In a drone's landing gear, a level cross tube ties each pair of leaning legs together. Design the joint between leg and tube; one design should serve all four corners.

- Leg: 25 mm drawn aluminium tube, ±0.1 mm, 20 degrees from upright. It runs through the joint.
- Cross tube: the same stock. It runs inward and begins 21.1 mm from the leg's axis, measured level.
- A separate half-round cap closes over one side of the cross tube and pegs it. Its two screws, 3.9 mm thread-forming, stand 44 mm along the tube from the leg's axis and 17.5 mm above and below the tube's axis.
- In a heavy landing the cross tube pulls with up to 0.47 kN.
- The joint must not slide on the leg, which may not be drilled here.
- Mud, fertiliser, knocks. 1,200 a year.

Two tubes that meet at an odd angle suit a moulding: the 20 degrees cost nothing once they are in the tool. Glass-filled nylon is tough and doesn't corrode.

The leg's sleeve is 78 mm long, to keep the joint from tilting on the leg. A moulded bore has to taper, and would then hold the leg only at its tightest point, so the seat is moulded small and bored parallel to 25.2 mm. A slit along its upper 42 mm, with an M4 screw through an ear, closes that part on the leg, and it alone grips. The 36 mm below are a closed ring, which keeps 0.1 to 0.3 mm of play and only steadies the joint.

The cross tube lies in an open half-shell that reaches 52 mm from the leg's axis. Because it is open, the mould's halves form it without a core at a third angle. Two bosses take the cap's screws in 3.2 mm holes, and the tube's end stops against a shoulder on the sleeve.

The walls round both tubes are near 3 mm, so they cool evenly.

CAD program (CadQuery, mm):

```python
"""Cross tee."""

import math
import cadquery as cq

GEAR_FIT = 0.2
GEAR_D = 25
FITTING_D = 31
SPLAY = 20
BRANCH_L = 52
BRANCH_SCREW = 44
CROSS_TEE_Z = (-22, 56)
CROSS_SCREW = (21, 44)
BOSS_OFF = 17.5
BOSS_HALF = 10
X = cq.Vector(1, 0, 0)


def sin(a):
    return math.sin(math.radians(a))


def cos(a):
    return math.cos(math.radians(a))


def tan(a):
    return math.tan(math.radians(a))


def oblong(width, height, r=0):
    sketch = cq.Sketch().rect(width, height)
    return sketch.vertices().fillet(r).reset() if r else sketch


def tapered(start, end, centre, root, tip):
    """Lofts along x between two sketches that are centred on (y, z)."""
    return (
        cq.Workplane("YZ", origin=(start, *centre))
        .placeSketch(root, tip.moved(cq.Location(cq.Vector(0, 0, end - start))))
        .loft()
    )


def cone(d, end_d, at, way, length):
    return cq.Workplane(obj=cq.Solid.makeCone(d / 2, end_d / 2, length, at, way))


BRANCH = cq.Vector(0, -cos(SPLAY), sin(SPLAY))          # level, when local z runs up the leg
BRANCH_BOSSES = [BRANCH * BRANCH_SCREW + X.cross(BRANCH) * (side * BOSS_OFF) for side in (-1, 1)]


def branch_rod(d):
    plane = cq.Plane(origin=(0, 0, 0), xDir=(1, 0, 0), normal=BRANCH)
    return cq.Workplane(plane).circle(d / 2).extrude(BRANCH_L)


def beyond_collar(draft=1):
    """What lies past the shoulder that the cross tube stops on, which is drafted toward +x."""
    return (
        cq.Workplane("XY")
        .box(60, 60, 100, centered=(True, False, False))
        .translate((0, -FITTING_D / 2 - 60, -35))
        .rotate((0, 0, 0), (0, 0, 1), draft)
    )


def trough(hole):
    """One half of the branch: a shell beyond the leg's collar, with a screw boss on each side."""
    way = X * -1
    shell = branch_rod(FITTING_D - 0.2)
    for at in BRANCH_BOSSES:
        # A moulded screw boss that stands on the parting
        shell = shell.union(cone(11, 10.4, at, way, BOSS_HALF))
        shell = shell.cut(cone(hole - 0.1, hole + 0.1, at, way, BOSS_HALF))
    half = cq.Workplane("XY").box(20, 70, 90, centered=False).translate((-20, -70, -30))
    return shell.cut(branch_rod(GEAR_D + GEAR_FIT)).intersect(half).intersect(beyond_collar())


def cross_tee_bore():
    """The tube's seat, with a lead-in at each mouth."""
    r = (GEAR_D + GEAR_FIT) / 2
    low, high = CROSS_TEE_Z
    return (
        cq.Workplane("XZ")
        .polyline([(0, low), (r + 0.5, low), (r, low + 1), (r, high - 1), (r + 0.5, high), (0, high)])
        .close()
        .revolve(360, (0, 0), (0, 1))
    )


def cross_tee_slit():
    low, high = 14, CROSS_TEE_Z[1] + 5
    grow = 2 * (34 - 10) * tan(0.6)
    return tapered(
        10, 34, (0, (low + high) / 2),
        oblong(1.4, high - low),
        oblong(1.4 + grow, high - low + grow),
    )


def make_cross_tee():
    tee = branch_rod(FITTING_D - 0.2).cut(beyond_collar()).union(trough(3.2))

    grow = (17 - 9) * tan(1.5)
    pocket = tapered(
        9, 17, (-11.9, 4.5),
        oblong(2.2, 13, 1),
        oblong(2.2 + 2 * grow, 13 + 2 * grow, 1 + grow),
    )
    tee = tee.cut(pocket).cut(pocket.mirror("YZ"))

    tube = (
        cq.Workplane("XY", origin=(0, 0, CROSS_TEE_Z[0]))
        .circle((FITTING_D - 0.1) / 2)
        .extrude(CROSS_TEE_Z[1] - CROSS_TEE_Z[0])
    )
    ears = tapered(10, 30, (0, CROSS_SCREW[1]), oblong(11.2, 23, 1.5), oblong(10.8, 12, 1.5))
    screw = (
        cq.Workplane("XZ", origin=(CROSS_SCREW[0], 0, CROSS_SCREW[1]))
        .circle(4.2 / 2)
        .extrude(6, both=True)
    )
    return tee.union(tube).union(ears).cut(cross_tee_bore()).cut(cross_tee_slit()).cut(screw)


result = make_cross_tee()
```
